Fixed half of a folding drone arm's joint. Datum: u outward along the arm's axis from the hinge pin's line, v sideways toward the pin; mm.

- Body: two nylon cheeks, 10 deep and 46 apart at the pin, opening by 0.6 degrees each along a line 24 degrees from u toward +v. M5 screws come from above and below at u -17, v 18 and -18, in 8 mm sleeves that reach 3 past each cheek.
- Arm root: a taper of radius 17.6 at u 0 and 19.0 at u 64, which swings away toward +v about a pin at v 28. This part is its stop when open.
- A threaded sleeve closes over both from u 26: trapezoidal, right-hand, 46 outside, 43.4 core, pitch 6. Each half carries half the thread.
- Three leads up to 4.5 thick pass through the middle. On the front arms a 1.8 mm antenna lead also comes down through the upper cheek at u -8, and runs inward over the top along v 0.
- Load: 270 N up at u 744, so 200 N m at the pin.
- Outdoors, sprayed; 12,000 a year, one part for all corners.

With cheek middles 56 mm apart, 200 N m becomes about 3.6 kN at each cheek, so this part is metal. Die-casting in A380 would suit 12,000 a year, but that alloy is too weak, as the last paragraph shows. So the part is milled from solid 6061-T6, at a higher price. Its webs and bosses have straight walls, without a casting's draft. The cutters leave radii of 1.5 mm or more in the corners between them, which are drawn sharp; no other part reaches there.

The shell covers 170 degrees on the side away from the pin, so the root can swing out. It is 3.5 mm thick at the first thread, and the seat runs into the neck in a 1 mm radius. The screw farthest from the pin has the hard work, and an 8 mm web ties its boss to the shell. Two ribs stiffen the neck round a lead way at least 23 mm wide.

The screw bosses are tapped from both faces and counterbored 3 mm for the sleeves, which take the shear. Top and bottom are slightly wedged to match the cheeks. Being alike above and below, the part turns over for the other hand. I estimate 157 MPa at full load. Against A380's yield of 160 that would leave only 2% in hand, too little for a casting whose failure drops the aircraft. 6061-T6 yields at about 275, which gives a factor of 1.75, and still 1.5 at the 240 that is guaranteed. It needs testing, fatigue included.

CAD program (CadQuery, mm):

```python
"""Hinge stub, milled from solid 6061-T6."""

from math import atan2, cos, degrees, hypot, radians, sin, tan
import cadquery as cq

FINE_DRAFT = 0.6  # by which each cheek opens
HINGE_V = 28
ARM_SWEEP = 24
LOCK_D = 46
LOCK_CORE = 43.4
LOCK_PITCH = 6
LOCK_CREST = 2.2
LOCK_FLANK = 30
LOCK_START = 1.5
LOCK_FROM = 26
STUB_TIP = 64
SEAT_R = (17.6, 19.0)  # the taper in which the root lies, at u = 0 and at the stub's tip
SEAT_ROUND = 1  # where the seat runs into the stub's neck
SHELL_ARC = 170
STUB_BACK = -25
STUB_BOLTS, STUB_BOSS, STUB_TAPPED = [(-17, 18), (-17, -18)], 13, 17  # M5 from above and below
STUB_RIBS = [(-4, 22), (4, 20)]  # along its neck: place and half height
STUB_TIE_TO, STUB_TIE_W, STUB_TIE_HALF = (15, -7), 8, 22  # the web that ties the shell's edges to the bolts behind it
DOWEL_D = 8
DOWEL_SEAT = 3
WING_GAP = 23


def slope(angle):
    return tan(radians(angle))


def bar(a, b, width, half):
    """A round-ended strip from a to b, extruded by half to both sides."""
    du, dv = b[0] - a[0], b[1] - a[1]
    return (
        cq.Workplane("XY")
        .center((a[0] + b[0]) / 2, (a[1] + b[1]) / 2)
        .slot2D(hypot(du, dv) + width, width, degrees(atan2(dv, du)))
        .extrude(half, both=True)
    )


def drilled(d, bottom, top):
    """A hole along z that is full down to bottom, and ends in the drill's cone."""
    return (
        cq.Workplane("XZ")
        .polyline([(0, bottom - d / 2 * slope(31)), (d / 2, bottom), (d / 2, top), (0, top)])
        .close()
        .revolve(360, (0, 0, 0), (0, 1, 0))
    )


def along_arm(profile, arc=360):
    """A profile of (u, radius) revolved about x, all round or over an arc on the -y side."""
    turn = -135 if arc == 360 else 180 - arc / 2
    return (
        cq.Workplane("XY")
        .polyline(profile)
        .close()
        .revolve(arc, (0, 0, 0), (1, 0, 0))
        .rotate((0, 0, 0), (1, 0, 0), turn)
    )


LOCK = cq.Location(cq.Plane(origin=(LOCK_FROM, 0, 0), xDir=(0, 1, 0), normal=(1, 0, 0)))  # the sleeve's mouth


def lock_ridges():
    """The arcs of the thread that lie on the stub's half shell."""
    R, half, deep = LOCK_D / 2, LOCK_CREST / 2, (LOCK_D - LOCK_CORE) / 2 + 0.4
    root = half + deep * slope(LOCK_FLANK)
    path = cq.Wire.makeHelix(LOCK_PITCH, LOCK_PITCH * (SHELL_ARC - 6) / 360, LOCK_CORE / 2)
    ridge = (
        cq.Workplane("XZ")
        .polyline([(R, -half), (R, half), (R - deep, root), (R - deep, -root)])
        .close()
        .sweep(path, isFrenet=True)
        .rotate((0, 0, 0), (0, 0, 1), 180 + 3 - SHELL_ARC / 2)
        .val()
    )
    start = LOCK_START - LOCK_PITCH * SHELL_ARC / 720 + LOCK_PITCH / 120
    return [ridge.moved(LOCK * cq.Location((0, 0, start + (k + 0.5) * LOCK_PITCH))) for k in range(6)]


def seat_r(u):
    return SEAT_R[0] + (SEAT_R[1] - SEAT_R[0]) * u / STUB_TIP


def stub_core():
    """The cable bore, the tapered seat and all beyond the tip."""
    return (
        along_arm([(STUB_BACK - 1, 0), (STUB_BACK - 1, 11.5), (-10, 12.3), (0, 14.8), (0, seat_r(0)),
                   (STUB_TIP, seat_r(STUB_TIP)), (STUB_TIP, 30), (200, 30), (200, 0)])
        .edges("%CIRCLE")
        .filter(lambda e: abs(e.radius() - seat_r(0)) < 0.01)
        .fillet(SEAT_ROUND)
    )


def stub_wedge():
    """The stub is a slight wedge, like the gap between the cheeks."""
    low, high = (
        WING_GAP + (x - HINGE_V * sin(radians(ARM_SWEEP))) * slope(FINE_DRAFT) - 0.02 for x in (-100, 100)
    )
    return (
        cq.Workplane("XZ")
        .polyline([(-100, -low), (100, -high), (100, high), (-100, low)])
        .close()
        .extrude(100, both=True)
        .rotate((0, 0, 0), (0, 0, 1), ARM_SWEEP)
    )


def stub_blank():
    """Screwed between the body's cheeks; its half shell carries half of the lock's thread."""
    R, bolt_u = LOCK_CORE / 2, STUB_BOLTS[0][0]
    body = along_arm([(STUB_BACK, 0), (STUB_BACK, 12), (STUB_BACK + 0.5, 15), (-11, 16.2), (-4, seat_r(0) + 0.2),
                      (-0.1, seat_r(0) + 0.2), (0.3, 16), (0.3, 0)])
    shell = along_arm([(-9, 14), (-1, R + 0.8), (LOCK_FROM - 3, R + 0.8), (LOCK_FROM - 1, R),
                       (STUB_TIP + 1, R - 0.1), (STUB_TIP + 1, 14)], SHELL_ARC)
    for ridge in lock_ridges():
        shell = shell.union(ridge)
    body = body.union(shell)
    body = body.union(cq.Workplane("XY").pushPoints(STUB_BOLTS).circle(STUB_BOSS / 2).extrude(24, both=True))

    v0, v1 = STUB_BOLTS[1][1] - STUB_BOSS / 2 - 0.1, -12
    body = body.union(
        cq.Workplane("XY")
        .box(2 - bolt_u, v1 - v0, 3)
        .edges("|Z")
        .fillet(1)
        .translate(((bolt_u + 2) / 2, (v0 + v1) / 2, 0))
    )
    body = body.union(bar(*STUB_BOLTS, 4.6, 18.5))
    for v, high in STUB_RIBS:  # the antenna lead runs between them
        body = body.union(bar((bolt_u, v), (-2.8 if v > 0 else 0, v), 3.8, high))
    body = body.union(bar(STUB_BOLTS[1], STUB_TIE_TO, STUB_TIE_W, STUB_TIE_HALF))
    return body.intersect(stub_wedge()).cut(stub_core())


def make_stub():
    body = stub_blank()
    through = cq.Workplane("XY").circle(4.2 / 2).extrude(25, both=True)
    tapped = cq.Workplane("XY", origin=(0, 0, WING_GAP - STUB_TAPPED)).circle(5 / 2).extrude(25)
    dowel = drilled(DOWEL_D + 0.1, WING_GAP - DOWEL_SEAT, WING_GAP + 2)
    for u, v in STUB_BOLTS:
        for tool in (through, tapped, tapped.mirror("XY"), dowel, dowel.mirror("XY")):
            body = body.cut(tool.translate((u, v, 0)))
    return body


result = make_stub()
```
